A skid-steered rover, of which one is built a year, runs on six hollow wheels of 100 mm diameter over the tread and 70 mm width, on stones and sand. Counted from the inner rim, a fixed dust disc of 82 mm diameter sits at 1 to 2 mm, and the motor's housing, up to 47 mm across, fills the middle. The hub's face is at 67.4 mm: 22 mm across, with a 7.9 mm pilot 2 mm long and four M3 threads on a 15 mm circle. A clamp plate lies under the screw heads outside. The tread is a bought polyurethane belt, 66 mm wide, 1 mm thick and 280 mm round, to be bonded on. Each wheel takes up to 0.6 N·m, and 54 N at worst.

Here the wheel is a cup, open inward for the motor. I print it in ASA on its flat outer face, which needs no support, then ream the 8 mm pilot and drill the bolt circle so that it runs true.

The drum is crowned, from 90 mm at the edges to 98 mm in the middle. With the belt on it measures 100 mm, and on hard ground it bears near its middle. The belt is shorter than the drum is round, so it stretches on, by 10% at the crown, and 2 mm rims keep it from walking off when the rover skids round.

The wall is about 2 mm all along the drum, and up to 3 mm at the rims. That leaves an 87 mm mouth with 2.5 mm round the dust disc, room for the edge to give. The 2.6 mm end disc thickens by 3 mm toward the hub, where the load enters. At 0.6 N·m each of the four screws passes 20 N.

CAD program (FreeCAD, mm):

```python
"""Wheel."""

import math

import FreeCAD as App
import Part
from FreeCAD import Vector

LEAD = 0.5  # lead-in chamfers
CLEAR_M3 = 3.4
WHEEL_D = 100
WHEEL_EDGE_D = 92
WHEEL_W = 70
WHEEL_MOUTH = 87
WHEEL_DISC = 2.6
TREAD_T, TREAD_RIM = 1, 2  # hard polyurethane, bonded between two rims: with a grip of about 0.7 it climbs rock and still skids in a turn
DRUM_EDGE_D, RIM_D = WHEEL_EDGE_D - 2 * TREAD_T, WHEEL_EDGE_D + 2 * LEAD
DISH_D, DISH_H = 54, 3  # the disc thickens toward the hub
CROWN = (WHEEL_D - WHEEL_EDGE_D) / 2
CROWN_R = ((WHEEL_W / 2) ** 2 + CROWN**2) / (2 * CROWN)
HUB_D = 22
HUB_PILOT_D = 8
HUB_PCD = 15


def bore(d, z0, z1, x=0, y=0):
    return Part.makeCylinder(d / 2, z1 - z0, Vector(x, y, z0))


def sagitta(half_chord):
    """The height of a crown arc over its chord."""
    return CROWN_R - math.sqrt(CROWN_R**2 - half_chord**2)


def polyline(*points):
    return Part.makePolygon([Vector(x, 0, z) for x, z in points]).Edges


def arc(start, middle, end):
    return Part.Arc(*[Vector(x, 0, z) for x, z in (start, middle, end)]).toShape()


edge, mouth, floor, hub = DRUM_EDGE_D / 2, WHEEL_MOUTH / 2, WHEEL_W - WHEEL_DISC, HUB_D / 2 + 0.3
rim = RIM_D / 2
tread = edge + CROWN - sagitta(WHEEL_W / 2 - TREAD_RIM)  # where the drum meets the rims
inner = mouth + sagitta(WHEEL_W / 2 - WHEEL_DISC)

profile = [arc((tread, WHEEL_W - TREAD_RIM), (edge + CROWN, WHEEL_W / 2), (tread, TREAD_RIM))]
profile += polyline(
    (tread, TREAD_RIM),
    (rim - 0.9, TREAD_RIM),
    (rim, TREAD_RIM - 0.9),
    (rim, LEAD),
    (rim - LEAD, 0),
    (mouth, 0),
    (mouth, WHEEL_DISC),
)
profile.append(arc((mouth, WHEEL_DISC), (inner, WHEEL_W / 2), (mouth, floor)))
profile += polyline(
    (mouth, floor),
    (DISH_D / 2, floor),
    (hub + 1, floor - DISH_H),
    (hub, floor - DISH_H),
    (hub, floor),
    (0, floor),
    (0, WHEEL_W),
    (rim - LEAD, WHEEL_W),
    (rim, WHEEL_W - LEAD),
    (rim, WHEEL_W - TREAD_RIM),
    (tread, WHEEL_W - TREAD_RIM),
)
wheel = Part.Face(Part.Wire(profile)).revolve(Vector(0, 0, 0), Vector(0, 0, 1), 360)

wheel = wheel.cut(bore(HUB_PILOT_D, 0, WHEEL_W))
for angle in (45, 135, 225, 315):
    a = math.radians(angle)
    wheel = wheel.cut(bore(CLEAR_M3, 0, WHEEL_W, HUB_PCD / 2 * math.cos(a), HUB_PCD / 2 * math.sin(a)))

result = wheel
Part.show(result)
```
